Our relay changes over four circuits of 5 A at 250 V AC. In each, a moving contact swings between two facing brass blades, and every blade needs a contact of its own. That makes eight per relay and 800,000 a year.

The blades are 0.5 mm thick and 3 wide, with a 1.2 hole centred 1.6 from the end. Their facing surfaces are 3.6 apart. The moving contact measures 1.65 over its two faces and must travel 0.35 from one side to the other. It is 2.4 across, arrives tilted by about 3° and presses with only 0.11 to 0.13 N.

At the inner poles, insulating barriers stand 3.6 apart, with the blade midway between them. Behind each blade 1.5 is free.

With barely 0.1 N of contact force, the surface must conduct well without being pressed hard, so the contact is fine silver. It is headed from wire as a rivet, which wastes no silver and needs no solder at the blade.

The head's height follows from the space between the blades: (3.6 - 1.65 - 0.35) / 2 = 0.8. Any error here goes straight into the 0.35 gap.

The face is domed by 0.15. The moving contact arrives about 3° out of parallel, and a flat face would be touched at its edge; the dome keeps the touching point near the middle.

At 2.6 across, the head leaves 0.2 of blade on either side and 0.5 to each barrier. The 1.2 shank fills the hole, and riveting forms a second head behind the blade, 1.8 across and 0.4 high, well inside the 1.5 available.

CAD program (CadQuery, mm):

```python
"""Fixed contact."""

import cadquery as cq

BLADE_T = 0.5
RIVET_D = 1.2
CONTACT_D = 2.6
FIXED_H = 0.8
DOME = 0.15


def dome(d, rim, height):
    """A round head on z = 0 with a spherical face."""
    rise = height - rim
    radius = ((d / 2) ** 2 + rise**2) / (2 * rise)
    ball = cq.Workplane("XY").sphere(radius).translate((0, 0, height - radius))
    return cq.Workplane("XY").circle(d / 2).extrude(height).intersect(ball)


contact = (
    cq.Workplane("XY")
    .cylinder(BLADE_T, RIVET_D / 2)
    .union(dome(CONTACT_D, FIXED_H - DOME, FIXED_H).translate((0, 0, BLADE_T / 2)))
    .union(
        cq.Workplane("XY", origin=(0, 0, -BLADE_T / 2))
        .circle(0.75 * RIVET_D)
        .extrude(-0.4)
    )
)

result = contact
```
